You are designing the magnet body of a spring-applied holding brake inside a servo motor. Datum: the shaft axis and the seat that the body is screwed to; angles run from horizontal, seen from behind.

- Seat: pilot 66.9 mm across, 2.5 mm high; three M6 threads on a 128 mm circle at 60, 180 and 300°. Their cap screws are 30 mm long and need 7 to 10 mm of thread.
- Coil: potted ring, 88.1 to 113.9 mm across, 15.5 mm long, pulling about 2500 N.
- Armature: flat plate, 24.2 mm behind the seat when the brake is on, moving 0.2 mm to release. Notches 12 mm wide in its rim, at 60, 180 and 300°, let the heads of the fixing screws stand 3 mm out of the body. Three M6 screws at 0, 120 and 240° on the same circle carry its spacers, reaching 12.2 mm into the body.
- Twelve springs, 8.5 mm across, 17 mm long as fitted.
- Terminal block, 17 x 10 mm, on top, held by one M3 screw 13 mm behind the seat.

Room: 142 mm across between four screw bosses; over the terminal block, which is 8 mm high, up to 79 mm above the axis. Dry, up to 120 °C. 4,000 a year.

The body is the magnet's iron path, so it is mild steel, turned from a slice of hollow bar, milled and zinc plated. It is 140 mm across and 24 mm thick, which leaves the 0.2 mm gap. Its 67 mm bore fits the pilot.

The coil pocket is 88 to 114 mm across and 16.5 mm deep. A 2500 N pull needs about 1.2 T in the inner pole's 2560 mm². The 7.5 mm floor then carries about 1.5 T, which mild steel allows.

The 128 mm circle has eighteen places at 20°. Screws take six, and the other twelve hold springs in 9 mm pockets, 16.8 mm deep. Fixing heads sit in slots 3 mm deep, giving their screws 9 mm of thread below. The spacer threads are 14 mm deep. A flat 69 mm above the axis seats the terminal block, with a 4 mm hole beside it for the coil's leads.

The part in OpenSCAD (millimetres):

```openscad
// Brake field body.

$fn = 96;
RING_FN = 360;
eps = 0.01;

// [thread, size]
PITCH = [[3, 0.5], [4, 0.7], [5, 0.8], [6, 1.0]];
CLEAR = [[3, 3.4], [4, 4.5], [5, 5.5], [6, 6.6]];
LEAD_IN = 0.5;
BRAKE_D = 140;
BRAKE_BORE = 67;
FIELD_T = 24;
COIL_ID = 88;
COIL_OD = 114;
COIL_DEPTH = 16.5;
BRAKE_PCD = 128;
BRAKE_M = 6;
BRAKE_PLACES = 18;
BRAKE_THREAD = 14;
FIXING_SEAT = 3;
SPACER_ANGLES = [0, 120, 240];
FIXING_ANGLES = [60, 180, 300];
SPRING_ANGLES = [
    for (a = [0 : 360 / BRAKE_PLACES : 359])
        if (!has(concat(SPACER_ANGLES, FIXING_ANGLES), a)) a
];
SPRING_FITTED = 17;
SPRING_HOLE = 9;
STROKE = 0.2;
HEAD_NOTCH = 12;
FIELD_FLAT = 69;
TERMINAL_Z = 13;
TERMINAL_THREAD = 7.5;
COIL_LEAD_Z = 20.5;
COIL_LEAD_HOLE = 4;

function has(list, value) = len([for (v = list) if (v == value) v]) > 0;

function polar(radius, angle) = [radius * cos(angle), radius * sin(angle)];

function tap_drill(m) = m - lookup(m, PITCH);

SPACERS = [for (a = SPACER_ANGLES) polar(BRAKE_PCD / 2, a)];
FIXINGS = [for (a = FIXING_ANGLES) polar(BRAKE_PCD / 2, a)];
SPRINGS = [for (a = SPRING_ANGLES) polar(BRAKE_PCD / 2, a)];

// A ring, with its four edges chamfered by edge.
module ring(bore, outside, z0, z1, edge = 0) {
    width = (outside - bore) / 2;
    rotate_extrude($fn = RING_FN)
        translate([bore / 2, z0])
            hull() {
                translate([edge, 0]) square([width - 2 * edge, z1 - z0]);
                translate([0, edge]) square([width, z1 - z0 - 2 * edge]);
            }
}

// Cutters from the open face at z0 down to z1.
module holes(places, d, z0, z1) {
    for (p = places)
        translate([p[0], p[1], z1])
            cylinder(d = d, h = z0 - z1 + eps);
}

// Threads from z0 down to z1; a blind one is drilled run_out deeper.
module tapped(places, m, z0, z1, run_out = 0) {
    holes(places, m, z0, z1);
    if (run_out > 0)
        holes(places, tap_drill(m), z0, z1 - run_out);
}

// Looks down on a piece of the axis: local z runs along +y, local y along +z.
module top() {
    rotate([90, 0, 180]) children();
}

difference() {
    ring(BRAKE_BORE, BRAKE_D, 0, FIELD_T, LEAD_IN);
    ring(COIL_ID, COIL_OD, FIELD_T - COIL_DEPTH, FIELD_T + eps);
    holes(SPRINGS, SPRING_HOLE, FIELD_T, FIELD_T + STROKE - SPRING_FITTED);
    holes(FIXINGS, lookup(BRAKE_M, CLEAR), FIELD_T, -eps);

    // seats for the fixing heads, open to the rim
    for (a = FIXING_ANGLES)
        rotate([0, 0, a])
            translate([0, 0, FIELD_T - FIXING_SEAT])
                linear_extrude(FIXING_SEAT + eps)
                    hull()
                        for (x = [0, 10])
                            translate([BRAKE_PCD / 2 + x, 0]) circle(d = HEAD_NOTCH);

    tapped(SPACERS, BRAKE_M, FIELD_T, FIELD_T - BRAKE_THREAD, 3);

    // flat and thread for the terminal block, and the way out for the coil's leads
    translate([-BRAKE_D / 2, FIELD_FLAT, -1])
        cube([BRAKE_D, BRAKE_D, FIELD_T + 2]);
    top() {
        tapped([[0, TERMINAL_Z]], 3, FIELD_FLAT, FIELD_FLAT - TERMINAL_THREAD, 1.5);
        holes([[0, COIL_LEAD_Z]], COIL_LEAD_HOLE, FIELD_FLAT, COIL_OD / 2 - 1);
    }
}
```
